The yoke that carries a surgical light's head hangs from an upright spindle and turns on it. This part is the bearing housing at the yoke's top. Distances run down from its upper face.

- Spindle: 25 mm, in two bushes, 28 mm outside and 15 long. A 32 mm thrust washer on a circlip carries the housing at 80 mm.
- A groove in the spindle, 21 mm in diameter and 7 wide, centred at 52 mm, is there for a backup against falling.
- A 5 mm pin reaches 3.5 mm into the upper face at 19 mm radius. Turn: 320 degrees; at mid-turn the pin stands 65 degrees anticlockwise from the yoke, seen from above.
- Brake sets: M10 × 1 screw, springs and brass pad, 10.7 mm long, about 1 Nm each. At least 2.5 Nm is needed.
- The yoke, a 25 mm steel tube, joins at 94 mm; two wires pass into it.
- A wire connector, 22 mm long, lies across at 100 to 108 mm, above an 8 mm deep end plug.
- Load: 150 N hanging, with a downward pull included, and 28 Nm of tilt.
- 600 a year.

The yoke is steel tube, so the housing is weldable S235: thick-walled tube, 46 mm outside and 118 mm long, bored from both ends.

The outside diameter comes from the brake sets. From the spindle's surface to the outside is 10.5 mm, so the 10.7 mm sets end almost flush. Three threads, all between the bushes, give about 3 Nm.

A 28 mm bore takes the bushes, one at the top and one ending at 80 mm. Their centres are 65 mm apart, so 28 Nm loads each with 430 N, or 1.1 MPa. Below 80 mm the bore opens to 38 mm. That step rests on the thrust washer and leaves room for circlip, connector and plug, which sets the length.

An arc slot 5.2 mm wide and 4 mm deep in the upper face lets the stop pin travel 160 degrees each way. An M5 hole at 52 mm takes a safety screw that reaches into the spindle's groove. A 10 mm hole at 94 mm leads the wires into the yoke.

The part in FreeCAD (millimetres):

```python
"""Yoke socket, drawn upside down: its upper face lies at z = 0, and z runs down. The yoke joins on the +X side."""

import math

import FreeCAD as App
import Part
from FreeCAD import Vector

SWIVEL_RANGE = 160
SOCKET_D = 46
YOKE_SOCKET_L = 118
SOCKET_ROOM = 38
BIG, SMALL = 25, 20  # spindles
JOURNAL = {BIG: 80, SMALL: 50}
STOP_R = {BIG: 19, SMALL: 18}
BUSH_WALL = 1.5
SAFETY_Z = 52
YOKE_SAFETY = 54
STOP_SLOT = 5.2
STOP_DEPTH = 4
KNUCKLE_STOPS = (-65, 65)
BRAKE_D = 10
YOKE_BRAKES = [(-126, 25), (140, 25), (140, 41)]
WIRE_HOLE = 10
YOKE_TUBE = 94


def polar(r, angle, along=0):
    """A point at a radius and an angle, moved along the tangent."""
    a = math.radians(angle)
    return Vector(r * math.cos(a) - along * math.sin(a), r * math.sin(a) + along * math.cos(a), 0)


def radial_hole(diameter, depth, angle, z):
    """A drill that enters the socket from its outside."""
    drill = Part.makeCylinder(diameter / 2, depth, Vector(SOCKET_D / 2, 0, z), Vector(-1, 0, 0))
    return drill.rotated(Vector(0, 0, 0), Vector(0, 0, 1), angle)


def stop_slot(r, middle, reach):
    """The arc slot of a stop pin, with round ends."""
    start, end = middle - reach, middle + reach
    half = STOP_SLOT / 2
    arcs = [
        Part.Arc(polar(r + half, start), polar(r + half, middle), polar(r + half, end)),
        Part.Arc(polar(r + half, end), polar(r, end, half), polar(r - half, end)),
        Part.Arc(polar(r - half, end), polar(r - half, middle), polar(r - half, start)),
        Part.Arc(polar(r - half, start), polar(r, start, -half), polar(r + half, start)),
    ]
    outline = Part.Wire([arc.toShape() for arc in arcs])
    return Part.Face(outline).extrude(Vector(0, 0, STOP_DEPTH))


# the bush seat and the room for the circlip
socket = Part.makeCylinder(SOCKET_D / 2, YOKE_SOCKET_L)
socket = socket.cut(Part.makeCylinder(BIG / 2 + BUSH_WALL, YOKE_SOCKET_L))
room = Part.makeCylinder(SOCKET_ROOM / 2, YOKE_SOCKET_L - JOURNAL[BIG], Vector(0, 0, JOURNAL[BIG]))
socket = socket.cut(room)

# the brake threads and the slot of the stop pin
for angle, z in YOKE_BRAKES:
    socket = socket.cut(radial_hole(BRAKE_D, SOCKET_D / 2 - 5, angle, z))
socket = socket.cut(stop_slot(STOP_R[BIG], KNUCKLE_STOPS[0], SWIVEL_RANGE))

# the safety screw and the wire
socket = socket.cut(radial_hole(5, 12, YOKE_SAFETY, SAFETY_Z))
socket = socket.cut(radial_hole(WIRE_HOLE, 8, 0, YOKE_TUBE))

result = socket
Part.show(result)
```
